At one end of a battery, a conductor joins the positive cap of one cell to the flat negative end of its neighbour and takes their midpoint voltage to a circuit board. The axes are 19.1 mm apart and 11.5 mm above the board. The cap is 8 mm across, inside a paper ring 0.25 mm thick with a 9 mm hole. The board's solder pad lies midway between the axes, within 3.5 mm outward of the cells' ends, and other parts leave about 4 mm free to each side of centre there. Between the cells flow 2.5 A; the pad takes only milliamperes. The steel cans allow resistance welding from outside only, and the cells may settle by about 0.1 mm on foam. Production is 50,000 a year.

Resistance welding onto steel cans suits a thin steel strip. I take 0.25 mm DC01, stamped, bent and then nickel-plated against rust and for soldering.

The strap is 10 mm wide and 29.1 mm long. Over each terminal a 0.3 mm deep dimple, 5.5 mm across its floor, reaches through the paper ring. A 4 x 0.8 mm slit in the dimple separates the two electrodes, so the welding current goes through the cell's end and not straight across the strip. The slit runs along the strap, which leaves 9.2 x 0.25 = 2.3 mm² for the 2.5 A. Between the terminals the resistance is about 1 mΩ, or 6 mW.

The midpoint tail is only 3 mm wide, as it carries almost nothing. It ends in a 3 mm foot, bent outward on a 0.8 mm inside radius, which flexes as the cells settle.

The model, in CadQuery:

```python
"""Series strap, lying flat: Y is up, from the height of the cells' axes, and X runs from midway between them.
Z points outward from the strip's inner face, which lies 0.3 mm off the cells' ends."""

import cadquery as cq

BOARD_T = 1.6
STANDOFF_L = 5
BOARD_TOP = STANDOFF_L + BOARD_T
CELL_D = 18.6
BARRIER_T = 0.5
CELL_X = (CELL_D + BARRIER_T) / 2
FILM_T = 0.2
PAD_T = 2
LINER_TOP = BOARD_TOP + PAD_T + FILM_T
CELL_Z = LINER_TOP + CELL_D / 2
CELL_RISE = CELL_Z - BOARD_TOP
STRIP_T, STRIP_W, STRIP_R, SENSE_W, SLIT_W, SLIT_L = 0.25, 10, 2, 3, 0.8, 4  # 2.3 mm2 beside a slit, for 2.5 A in plated steel
DIMPLE_D, DIMPLE_H, FOOT_L, FOOT_BEND_R, FOOT_R = 5.5, 0.3, 3, 0.8, 0.5


def bent_section(r, t):
    """The edge view of a sheet bent to this inside radius."""
    return (
        cq.Workplane("YZ")
        .moveTo(STRIP_W / 2, 0)
        .lineTo(-CELL_RISE + r + t, 0)
        .tangentArcPoint((-(r + t), r + t))
        .lineTo(-CELL_RISE, FOOT_L)
        .lineTo(-CELL_RISE + t, FOOT_L)
        .lineTo(-CELL_RISE + t, r + t)
        .tangentArcPoint((r, -r))
        .lineTo(STRIP_W / 2, t)
        .close()
    )


corners = [
    (SENSE_W / 2, -CELL_RISE),
    (SENSE_W / 2, -STRIP_W / 2),
    (CELL_X + STRIP_W / 2, -STRIP_W / 2),
    (CELL_X + STRIP_W / 2, STRIP_W / 2),
]
dimples = (-CELL_X, CELL_X)

outline = (
    cq.Workplane("XY")
    .polyline(corners + [(-x, y) for x, y in reversed(corners)])
    .close()
    .extrude(FOOT_L)
    .edges("|Z and (<X or >X)")
    .fillet(STRIP_R)
    .edges("|Z")
    .edges(
        cq.selectors.BoxSelector(
            (-SENSE_W / 2 - FOOT_R, -STRIP_W / 2 - FOOT_R, 0),
            (SENSE_W / 2 + FOOT_R, -STRIP_W / 2 + FOOT_R, FOOT_L),
        )
    )
    .fillet(FOOT_R)
)

strip = (
    bent_section(FOOT_BEND_R, STRIP_T)
    .extrude(CELL_D, both=True)
    .intersect(outline)
    .edges("|Y")
    .edges(">Z")
    .fillet(FOOT_R)
)

for x in dimples:
    dimple = cq.Workplane(
        obj=cq.Solid.makeCone(DIMPLE_D / 2, DIMPLE_D / 2 + DIMPLE_H, DIMPLE_H)
    ).translate((x, 0, -DIMPLE_H))
    strip = strip.union(dimple).cut(dimple.translate((0, 0, STRIP_T)))

slits = (
    cq.Workplane("XY")
    .pushPoints([(x, 0) for x in dimples])
    .slot2D(SLIT_L, SLIT_W)
    .extrude(-DIMPLE_H)
)

result = strip.cut(slits)
```
